A robot's wrist turns its drives round corners with mitre gears. One shaft design has to serve in three places, two of which have another shaft running through the middle. Datum: the point where the gears' axes cross, z along the shaft.

- Mitre gear: bore 30 mm, z = 21 to 38, 6 mm keyway, held by a snap ring on its inner side.
- Ball bearings of 35 mm bore at z = 40 to 50 and 73 to 90. An oil seal runs on 35 mm between them.
- Pulley, from about z = 92 to 120, or drive tube, from z = 95 to 127: bore 35 mm, with a 6 mm key centred at z = 102. Both keyways are open toward the gear.
- Inner shaft: 20 mm, in a needle bearing of 26 mm outside and 12 mm length, then a 4 mm seal, at the outer end.
- Room: z = 18 to 126. In one place the inner shaft's thrust bearing, 20 x 35 x 4 mm, bears on the end at z = 18; in another, a second pulley begins at z = 126.
- Torque 26 Nm peak; belt pull 2,200 N at z = 107.
- 4,500 a year.

What limits this shaft is the wall between its keyseats and its bore, not the torque. The 20 mm inner shaft needs a 21 mm bore. Under the gear, which has a 30 mm seat, an ordinary 6 x 6 key would leave 1 mm of metal. A low 6 x 4 key, seated 2.5 mm deep, leaves 2 mm. The pulley's key lies on 35 mm, but its seat ends at z = 109, just where the bore widens to 26 mm. An ordinary key's seat, 3.5 mm deep, would leave only 1 mm between the two corners there, and case-hardening would go right through it. So this keyseat is 2.5 mm deep too, for the same low key, which leaves 2 mm at that corner and 4.5 mm before it. At 26 Nm that key presses on pulley or tube with 1,490 N over 8 x 1.5 mm, or 124 MPa, which steel bears. The seat can't move toward the gear instead: the outer bearing's ring groove ends at z = 91.6, and needs the 3.4 mm of shoulder that it has.

The belt's pull bends the shaft at the outer bearing with 56 Nm, which gives about 15 MPa.

A 41 mm collar at z = 38 to 40 separates gear and bearing, and both are pressed against it. Ring grooves hold the gear, the outer bearing and the pulley. The outer end is bored to 26 mm over 16 mm, for the needle bearing and its seal.

The shaft is turned from 16MnCr5, its keyseats are milled, and it is case-hardened so that the oil seal doesn't wear a track. The seats are then ground.

The part in OpenSCAD (millimetres):

```openscad
// Hollow bevel shaft.

$fn = 96;

WRIST_KEY = [6, 4, 14, 2.5];  // a low key: its seat ends where the bore widens for the needle bearing
GEAR_KEY = [6, 4, 14, 2.5];
MITRE_BORE = 30;
MITRE_Z = [21, 38];
BEVEL_NOSE = 18;
BEVEL_SHAFT_D = 35;
BEVEL_SHOULDER = 40;
SHOULDER_D = 41;
HOLLOW_L = 125;
HOLLOW_BORE = 21;
SLEEVE_Z = [40, 70, 90];
NEEDLE_2012 = [20, 26, 12];
NEEDLE_SEAL = [20, 26, 4];
INNER_KEY = 102;
INNER_PULLEY = 94;
PULLEY_W = 26;
EDGE = 0.5;
eps = 0.01;

FIT = 0.01;  // k6 under a bearing
// the groove's bottom, outside, thickness
CIRCLIP_35 = [33, 41, 1.5];
GEAR_RING = [28.8, 33.4, 1.5];
CLIP_GROOVE = 1.6;

NEEDLE_Z = HOLLOW_L - NEEDLE_SEAL[2] - NEEDLE_2012[2];

// The half section of a circlip groove, open to the outside.
module groove(d, bottom, z, width) {
    translate([bottom / 2, z])
        square([(d - bottom) / 2 + 1, width]);
}

module half_section() {
    nose = (MITRE_BORE + FIT) / 2;
    shaft = (BEVEL_SHAFT_D + FIT) / 2;
    bore = HOLLOW_BORE / 2;
    needle = NEEDLE_2012[1] / 2;

    difference() {
        polygon([
            // outside, from the nose up
            [nose - EDGE, BEVEL_NOSE],
            [nose, BEVEL_NOSE + EDGE],
            [nose, MITRE_Z[1]],
            [SHOULDER_D / 2, MITRE_Z[1]],
            [SHOULDER_D / 2, BEVEL_SHOULDER],
            [shaft, BEVEL_SHOULDER],
            [shaft, HOLLOW_L - EDGE],
            [shaft - EDGE, HOLLOW_L],
            // bore, from the needle bearing down
            [needle + EDGE, HOLLOW_L],
            [needle, HOLLOW_L - EDGE],
            [needle, NEEDLE_Z],
            [bore, NEEDLE_Z],
            [bore, BEVEL_NOSE + EDGE],
            [bore + EDGE, BEVEL_NOSE]
        ]);
        groove(MITRE_BORE + FIT, GEAR_RING[0], MITRE_Z[0] - CLIP_GROOVE, CLIP_GROOVE);
        for (z = [SLEEVE_Z[2], INNER_PULLEY + PULLEY_W])
            groove(BEVEL_SHAFT_D + FIT, CIRCLIP_35[0], z, CLIP_GROOVE);
    }
}

// A round-ended key, seated on the +x side of a shaft.
module key_shape(d, z, key) {
    w = key[0];
    h = key[1];
    length = key[2];
    translate([d / 2 - key[3], 0, z])
        rotate([0, 90, 0])
            linear_extrude(h)
                hull()
                    for (side = [-1, 1])
                        translate([side * (length - w) / 2, 0])
                            circle(d = w);
}

module hollow_bevel_shaft() {
    difference() {
        rotate_extrude() half_section();
        key_shape(MITRE_BORE, (MITRE_Z[0] + MITRE_Z[1]) / 2, GEAR_KEY);
        key_shape(BEVEL_SHAFT_D, INNER_KEY, WRIST_KEY);
    }
}

hollow_bevel_shaft();
```
